Cold gas returns through this pipe from a chiller's fixed evaporator to its compressor, which rocks on rubber mounts at every start and stop.

Datum: the floor of the accumulator's upward socket, on the compressor. Left and right are as seen by someone who faces the chiller's front; forward is toward that person.

- Evaporator socket: floor 195 mm up and 59 mm to the left, opening to the right.
- Both sockets take 15.88 mm copper tube; they are 8 mm deep at the accumulator and 11 mm at the evaporator.
- Carry a pressure sensor and a charging valve on copper saddles, each needing 22 mm of straight pipe and a 4 mm passage. They lean 30° and 45° from upright, toward the right.
- Free space: 199 mm forward. The compressor's top is at 24 mm, a hot gas pipe above, with its clip, at 243 mm.
- At 68 mm up, 9.52 mm pipes pass 25 mm to either side. Leave room for 6 mm of foam.
- R410A, 26 bar at most.
- Yearly need: 2,000.

The rocking compressor decides the route. A direct pipe would have one horizontal arm of 59 mm, and that arm would take nearly all the up-and-down movement at its brazed ends. This pipe instead runs 114 mm forward, drops 92 mm and comes back 114 mm before it goes down to the accumulator. The two long arms flex in its place.

It is one length of soft copper, 15.88 × 1 mm, with four bends and no elbow fittings. At 26 bar the wall carries 2.6 × 13.88 / 2 = 18 MPa.

The bends have a 32 mm centreline radius, twice the diameter. That leaves 50 mm straight on each 114 mm arm, so a 22 mm saddle sits in the middle with 14 mm free at both ends. The 4 mm holes there pierce the upper wall only, tilted 30° on the upper arm and 45° on the lower.

With its foam the pipe is 28 mm across and clears the neighbouring pipes by about 6 mm.

CAD program (CadQuery, mm):

```python
"""Suction pipe, placed from the chiller cabinet's origin: x to the left, y forward, z up.

The floor of the accumulator's socket is at (-127, 96, 432).
"""

import cadquery as cq

OUTLET_Z = 377
SUCTION_X = -127
SUCTION_Z = 432
PORT_SPAN = (250, 50)
COVER_T = 3
EVAPORATOR_X, NEAR_Y = -60, 46
FAR_Y, HEAD_Z = NEAR_Y + PORT_SPAN[1], OUTLET_Z + PORT_SPAN[0]
GAS_FACE = EVAPORATOR_X - COVER_T
NOZZLE_STOP = 5
SUCTION = (15.88, 1, 32)
TAP_HOLE = 4
SWING_Y, SWING_Z = 210, 535  # the suction pipe's loop, which lets the compressor rock on its mounts


def bent_path(points, radius):
    """A line through the points, with its right-angled corners rounded."""
    points = [cq.Vector(*p) for p in points]
    edges = []
    start = points[0]
    for before, corner, after in zip(points, points[1:], points[2:]):
        heading = (corner - before).normalized()
        bend_start = corner - heading * radius
        bend_end = corner + (after - corner).normalized() * radius
        edges.append(cq.Edge.makeLine(start, bend_start))
        edges.append(cq.Edge.makeTangentArc(bend_start, heading, bend_end))
        start = bend_end
    edges.append(cq.Edge.makeLine(start, points[-1]))
    return cq.Wire.assembleEdges(edges)


SUCTION_TAPS = [(HEAD_Z, 30), (SWING_Z, 45)]  # height, lean
PIPE = [
    (GAS_FACE - NOZZLE_STOP, FAR_Y, HEAD_Z),
    (SUCTION_X, FAR_Y, HEAD_Z),
    (SUCTION_X, SWING_Y, HEAD_Z),
    (SUCTION_X, SWING_Y, SWING_Z),
    (SUCTION_X, FAR_Y, SWING_Z),
    (SUCTION_X, FAR_Y, SUCTION_Z),
]
d, wall, radius = SUCTION

result = (
    cq.Workplane("ZY", origin=PIPE[0])
    .circle(d / 2)
    .circle(d / 2 - wall)
    .sweep(bent_path(PIPE, radius))
)

for z, lean in SUCTION_TAPS:
    tap = (
        cq.Workplane("XY", origin=(SUCTION_X, (FAR_Y + SWING_Y) / 2, z))
        .transformed(rotate=(0, -lean, 0))
        .circle(TAP_HOLE / 2)
        .extrude(d)
    )
    result = result.cut(tap)
```
